A vacuum nozzle picks up small cans 3.2 million times a year, and this part carries its tip, guides it and passes its air. From the top of the tip (10 mm across, M5 thread 13.5 mm deep) upward, a spring of 5.8 mm inside diameter must be supported at 2 mm, a holder's underside lies at 7 mm and limits the 5 mm float, and a bronze bush of 5 mm bore fills 17 to 29 mm; above it a 2.5 mm nut, 1.7 mm of flat parts and a hose fitting all go on an M5 thread. If the tip is driven into a tray at travelling speed, up to 125 N acts sideways 21 mm below its top; 20 a year.

One turned piece can do all of this: stud, collar, guide and air pipe. The collar is 10 mm across and 2 mm thick. It seats on the tip, supports the spring and meets the holder after 5 mm. Two flats 8 mm apart take a spanner while tip and fitting are tightened.

The weakest section is the thread relief under the collar, 3.9 mm outside and 2.5 mm inside. A sideways 125 N gives 125 x 21 / 4.84 mm³ = 540 MPa there. Plain stainless steel would bend, so I use 42CrMo4 hardened to 34 HRC.

The shank is ground to 4.96 mm to slide in the bush, and nickel-plated against rust. Its top 9 mm are threaded: 1 mm runs on below the nut, nut and flat parts take 4.2 mm, and the fitting gets the other 3.8 mm. A 2.5 mm bore runs through all 49 mm for the vacuum.

CAD program (CadQuery, mm):

```python
"""Nozzle shaft."""

import cadquery as cq

LEAD_IN = 0.4
FLOAT = 5
HOLDER_H = 22
SHAFT_D, SHAFT_PLAY, SHAFT_BORE, COLLAR_D, COLLAR_T, SHAFT_STUD, SHAFT_THREAD = 5, 0.04, 2.5, 10, 2, 12, 8
RELIEF_D, RELIEF_L = 3.9, 1.3
COLLAR_FLATS = 8  # a spanner holds the shaft while nut, fitting and tip are tightened
SHANK_TOP = COLLAR_T + FLOAT + HOLDER_H


def make_nozzle_shaft():
    flats = cq.Workplane("XY").box(COLLAR_D, COLLAR_FLATS, COLLAR_T, centered=(True, True, False))
    return (
        cq.Workplane("XY")
        .circle(COLLAR_D / 2)
        .extrude(COLLAR_T)
        .intersect(flats)
        .faces("<Z")
        .workplane()
        .circle(RELIEF_D / 2)
        .extrude(RELIEF_L)
        .faces("<Z")
        .workplane()
        .circle(5 / 2)
        .extrude(SHAFT_STUD - RELIEF_L)
        .faces(">Z")
        .workplane()
        .circle((SHAFT_D - SHAFT_PLAY) / 2)
        .extrude(SHANK_TOP + SHAFT_THREAD - COLLAR_T)
        .faces("<Z or >Z")
        .edges()
        .chamfer(LEAD_IN)
        .faces(">Z")
        .workplane()
        .hole(SHAFT_BORE)
    )


result = make_nozzle_shaft()
```
